Behind each backrest of a small shuttle, a cover must hide the bench frame and close the gap out to the windscreen; it carries nothing but itself. Take the vehicle's middle and the deck surface as datum. The deck ends 1,345 mm out. The windscreen's frame curves from about 1,496 mm on the centreline to 1,454 mm at 562 mm to each side, and its clear glass begins about 230 mm up. Body posts leave 1,140 mm between them. At ±405 mm, bench runners 40 mm wide and 40 mm high pass through, with 5 mm gussets on top that still stand 121 mm high at 1,265 mm out. Cabin air is 0 to 50 °C. Twenty a year.

This is trim, so I use 3 mm ABS, cut flat and bent along two lines; no mould is needed, only a 54 mm round bar to lay the upper bend over. A foot 40 mm deep lies on the deck for bonding, a riser stands 1,265 mm out, and the top runs rearward 188 mm above the deck, below the clear glass.

The rear edge is cut as an arc, from 1,445 mm at the sides to about 1,490 mm in the middle, which leaves 6 to 10 mm to the windscreen frame. The width of 1,124 mm clears the body posts by 8 mm each side. The upper bend has a 30 mm radius, since it is the one people see.

Two slots 44 mm wide rise 125 mm from the deck. They clear the runners by 2 mm each side and the gussets by 4 mm on top.

The top hangs from its riser alone. By calculation it sags about 10 mm under its own weight when new, and about 20 mm once the ABS has crept to half its stiffness in a warm cabin, so it must not take luggage.

The part in CadQuery (millimetres):

```python
"""Parcel shelf. Behind a backrest, out to the foot of the windscreen.

x counts from the vehicle's middle and z from the road; the deck surface is at z = 747.
"""

import cadquery as cq

POST = (40, 40, 2)
BEAM = (40, 40, 3)
HALF = POST[0] / 2
SEAT_Z = 695  # underside of the steel frame that the deck lies on
DECK_Z = SEAT_Z + BEAM[1]
BENCH_Y = 405  # of the runners and posts that carry a backrest
LINER = 3
DECK = 12
DECK_TOP = DECK_Z + DECK
SHELF_X, SHELF_Z, SHELF_Y = 1265, 935, 562
FAR = 2000
TOP_R, FOOT_R = 30, 2 * LINER + 2  # outer radii of the bends
RUNNER_TOP = DECK_TOP + BEAM[1]

# the bent sheet
sheet = (
    cq.Workplane("XZ")
    .moveTo(1500, SHELF_Z)
    .lineTo(SHELF_X + TOP_R, SHELF_Z)
    .tangentArcPoint((-TOP_R, -TOP_R))
    .lineTo(SHELF_X, DECK_TOP + FOOT_R)
    .tangentArcPoint((FOOT_R, -FOOT_R))
    .lineTo(SHELF_X + 40, DECK_TOP)
    .lineTo(SHELF_X + 40, DECK_TOP + LINER)
    .lineTo(SHELF_X + FOOT_R, DECK_TOP + LINER)
    .tangentArcPoint((LINER - FOOT_R, FOOT_R - LINER))
    .lineTo(SHELF_X + LINER, SHELF_Z - TOP_R)
    .tangentArcPoint((TOP_R - LINER, TOP_R - LINER))
    .lineTo(1500, SHELF_Z - LINER)
    .close()
    .extrude(SHELF_Y, both=True)
)

# the outline from above, bowed along the windscreen
plan = (
    cq.Workplane("XY")
    .polyline([(0, -SHELF_Y), (1445, -SHELF_Y), (1530, 0), (1445, SHELF_Y), (0, SHELF_Y)])
    .close()
    .extrude(FAR)
    .edges("|Z and >X")
    .fillet(3500)
)

# for the runners and gussets
notches = (
    cq.Workplane("XY")
    .pushPoints([(0, BENCH_Y), (0, -BENCH_Y)])
    .box(FAR, 2 * (HALF + 2), RUNNER_TOP + 85, centered=(False, True, False))
)

result = sheet.intersect(plan).cut(notches)
```
